Please design the stiff core of a round rubber suction cup. The rubber, 142 mm across at the back, is moulded round it at up to 175 °C, and some cups then spend 4 hours at 200 °C. The mould shuts on both faces near the centre.

Take the adapter's flange face as datum. 3 mm of rubber lies between it and your part. A 20 d9 spigot with a 10 mm air bore reaches 5.5 mm below the datum and must land on metal. Four ISO 4762 M8 × 25 screws on a 40 mm circle come from the far side into blind threads 15 mm deep. Each pulls 5 kN, and their heads need metal under them. The cup's own pull is 1,885 N, taken by rubber ribs that reach 119 mm diameter. The rubber must not come away if the bond weakens. Limit: 300 g. Yearly need: 4,000.

The spigot reaches 2.5 mm past the rubber, so the part needs a seat of that depth with enough metal beneath it for 20 kN of preload. A steel disc of 300 g would be under 4 mm thick and leave little more than 1 mm there. In 6061-T6, 9.5 mm weighs about 264 g and leaves 7 mm. The screws then enter the threads by 12.5 mm and don't bottom.

The disc is laser-cut from 10 mm plate at 120 mm, enough to back all the ribs. Eight 10 mm holes on a 90 mm circle let the rubber lock through it. Port, screw holes and seat are machined in one set-up, and the disc is faced to ±0.03 mm so that the mould shuts on it.

The 13 mm port clears the air bore and leaves about 170 mm² under the spigot: 20,000 / 170 = 118 MPa. The seat is 20 H9 with a 0.5 mm lead-in. The 8.5 mm screw holes have 0.5 mm chamfers to clear the fillets under the heads.

The part in FreeCAD (millimetres):

```python
"""Backing plate. The origin is the plate's middle; +Z points to the adapter, whose flange face, the datum, lies at Z = 7.75."""

import math

import FreeCAD as App
import Part
from FreeCAD import Vector

BOLT_CIRCLE = 40
BOLT_COUNT = 4
BOLT_HOLE_D = 8.5
BOLT_CHAMFER = 0.5  # leads the screw in and clears the 9.2 fillet under its head
PORT_D = 13
SEAT_D = 20  # H9, bare metal; the adapter's spigot is 20 d9 and has 0.07 to 0.17 of play
SEAT_DEPTH = 2.5  # into the plate
SEAT_CHAMFER = 0.5  # leads the spigot in
PORT_CHAMFER = 0.2
PLATE_D = 120
PLATE_T = 9.5  # +-0.03; leaves 7 under the seat to bear the screws' preload
KEY_CIRCLE = 90  # holes through which the rubber on one face is tied to that on the other
KEY_COUNT = 8
KEY_D = 10
SEAT_Z = PLATE_T / 2 - SEAT_DEPTH


def cylinder(d, x=0, y=0):
    return Part.makeCylinder(d / 2, PLATE_T, Vector(x, y, -PLATE_T / 2))


def hole_circle(circle_d, count, d):
    angles = [2 * math.pi * i / count for i in range(count)]
    return [cylinder(d, circle_d / 2 * math.cos(a), circle_d / 2 * math.sin(a)) for a in angles]


def round_edges(shape, d, z):
    return [
        e for e in shape.Edges
        if isinstance(e.Curve, Part.Circle)
        and abs(2 * e.Curve.Radius - d) < 0.01
        and abs(e.Curve.Center.z - z) < 0.01
    ]


holes = [cylinder(PORT_D)]
holes += hole_circle(BOLT_CIRCLE, BOLT_COUNT, BOLT_HOLE_D)
holes += hole_circle(KEY_CIRCLE, KEY_COUNT, KEY_D)
plate = cylinder(PLATE_D).cut(holes)
screw_mouths = round_edges(plate, BOLT_HOLE_D, -PLATE_T / 2)
plate = plate.makeChamfer(BOLT_CHAMFER, screw_mouths)

# The adapter's spigot passes through 3 of rubber and SEAT_DEPTH of plate, 5.5 in all, and lands on the seat's floor.
plate = plate.cut(Part.makeCylinder(SEAT_D / 2, SEAT_DEPTH, Vector(0, 0, SEAT_Z)))
plate = plate.makeChamfer(SEAT_CHAMFER, round_edges(plate, SEAT_D, PLATE_T / 2))
plate = plate.makeChamfer(PORT_CHAMFER, round_edges(plate, PORT_D, SEAT_Z))

result = plate
Part.show(result)
```
